A robot's vertical lift ends its downward travel on a rubber buffer. This part holds the buffer at the right height above a fixed plate.
- Below: a plate 10 mm thick with a 5.5 mm hole. An M5 x 20 screw comes up through it.
- Above: a buffer 18 mm in diameter and 15 mm high, with an M5 stud 8 mm long.
- The moving plate must meet the buffer's top 55 mm above the fixed plate.
- Worst load, straight down: the drive's peak of 1000 N plus 340 N of weight.
- A cable opening in the fixed plate begins 15 mm from the axis.
- Indoors and dry, behind covers. 120 a year.

The buffer's height and the stopping plane leave 40 mm for the post. Hexagon bar in 6061-T6, 19 mm across flats, is sawn to length and tapped at both ends; nothing else has to be machined. The flats take a spanner while the screw below is tightened.

At 19 mm the end face carries the whole 18 mm buffer, and the corners stay 4 mm short of the cable opening. Across a tapped end some 293 mm² remain, so 1340 N gives under 5 MPa.

Both M5 threads are 12 mm deep. The screw uses 10 of that and the stud 8. Their core holes run further but still leave about 7 mm of solid metal between them.

The model, in CadQuery:

```python
"""Post. Carries the lower buffer."""

import math
import cadquery as cq

LIFT_TRAVEL, LIFTED = 400, 40
PITCH = {2: 0.4, 3: 0.5, 4: 0.7, 5: 0.8, 6: 1, 8: 1.25, 12: 1, 22: 1.5}
COLUMN_TOP = 920
MAST_Z = 375
CARRIAGE_SIZE = (124, 170)
DRIVE_Z = 260
DRIVE_PLATE = 10
NUT_PLATE = 10
BUFFER_HEIGHT = COLUMN_TOP - MAST_Z - CARRIAGE_SIZE[1] - LIFT_TRAVEL + LIFTED
POST_LENGTH = MAST_Z - NUT_PLATE - LIFTED - BUFFER_HEIGHT - DRIVE_Z - DRIVE_PLATE


def tap(d, depth):
    """Blind tapped holes; the core hole runs four pitches further."""
    core, floor = (d - PITCH[d]) / 2, -depth - 4 * PITCH[d]
    return (
        cq.Workplane("XZ")
        .polyline([(0, 0), (d / 2, 0), (d / 2, -depth), (core, -depth), (core, floor), (0, floor - 0.6 * core)])
        .close()
        .revolve(360, (0, 0), (0, 1))
    )


hole = tap(5, 12)

post = (
    cq.Workplane("XY")
    .polygon(6, 2 * 9.5 / math.cos(math.pi / 6))
    .extrude(POST_LENGTH)
    .cut(hole.rotate((0, 0, 0), (1, 0, 0), 180))
    .cut(hole.translate((0, 0, POST_LENGTH)))
)

result = post
```
